Under a hose-fed drone, two sloping members steady the water inlet against the pull of the hose. This is one of them; it is welded in at both ends.

Datum: the point where its axis meets the underside of the upper pad.

- Upper pad: horizontal, aluminium, 5 mm thick, with 42 mm of length along the member's plan direction and at least 14 mm to each side.
- Lower block: a vertical aluminium face, square to the plan direction, 102.4 mm away horizontally. The axis meets it 85.9 mm below the datum. The face reaches 16.4 mm above that point and 19.6 mm below, and at least 12.7 mm to each side.
- Load: 240 N push or pull, from an 80 N hose pulling fore and aft.
- Outdoors and wet, coated after welding; water that gets in must run out.
- Quantity: 300 a year.

The two end points give a slope of 40 degrees and an axis length of 133.7 mm. A straight tube does this with two saw cuts: 40 degrees off square at the vertical face, 50 degrees at the pad.

I choose 22 mm tube with a 1.5 mm wall, in 6061-T6, which welds to the aluminium at both ends. Its section is 97 mm², so 240 N makes only 2.5 MPa. Strength doesn't set the size. The wide tube gives stiffness and a long weld, and 1.5 mm is a wall that can be TIG-welded by hand without burning through.

Cut at these angles, the ends measure 34 mm along the pad and 29 mm up the block, and both land wholly on their faces. A 3 mm hole on the underside near the lower end lets hot air out during welding and water out afterwards. Its centre is only 6 mm from the tube's lower tip. At 15 mm, about 0.4 ml would stay in the corner below it, standing 8 mm deep, and the brief wants it out. At 6 mm only a drop stays, and the hole's edge is still 4.7 mm from the tip, clear of the weld.

CAD program (CadQuery, mm):

```python
"""Brace strut, laid along x with its upper side toward +z. The origin is where the axis meets the lower block; the brief's datum is at x = STRUT_L."""

import math
import cadquery as cq

STRUT_END = (63, 110)
RISER_X = 22
COLLAR_FACE = 15
STRUT_D, STRUT_WALL, STRUT_SLOPE = 22, 1.5, 40
STRUT_DRAIN_AT, STRUT_DRAIN_D = -3, 3  # close to the lower tip, to drain the corner; it also vents the tube for welding
BRACE_REACH = math.hypot(STRUT_END[0] - RISER_X, STRUT_END[1])
STRUT_L = (BRACE_REACH - COLLAR_FACE) / math.cos(math.radians(STRUT_SLOPE))


def make_brace_strut():
    tube = (
        cq.Workplane("YZ")
        .workplane(offset=-STRUT_D)
        .circle(STRUT_D / 2)
        .circle(STRUT_D / 2 - STRUT_WALL)
        .extrude(STRUT_L + 2 * STRUT_D)
    )

    # mitred to the lower block's face at x = 0, and to the pad's underside at the far end
    slope = math.tan(math.radians(STRUT_SLOPE))
    side_view = (
        cq.Workplane("XZ")
        .polyline(
            [
                (-STRUT_D * slope, -STRUT_D),
                (STRUT_L + STRUT_D / slope, -STRUT_D),
                (STRUT_L - STRUT_D / slope, STRUT_D),
                (STRUT_D * slope, STRUT_D),
            ]
        )
        .close()
        .extrude(STRUT_D, both=True)
    )

    drain = (
        cq.Workplane("XY", origin=(STRUT_DRAIN_AT, 0, -STRUT_D / 2))
        .circle(STRUT_DRAIN_D / 2)
        .extrude(2 * STRUT_WALL, both=True)
    )
    return tube.intersect(side_view).cut(drain)


result = make_brace_strut()
```
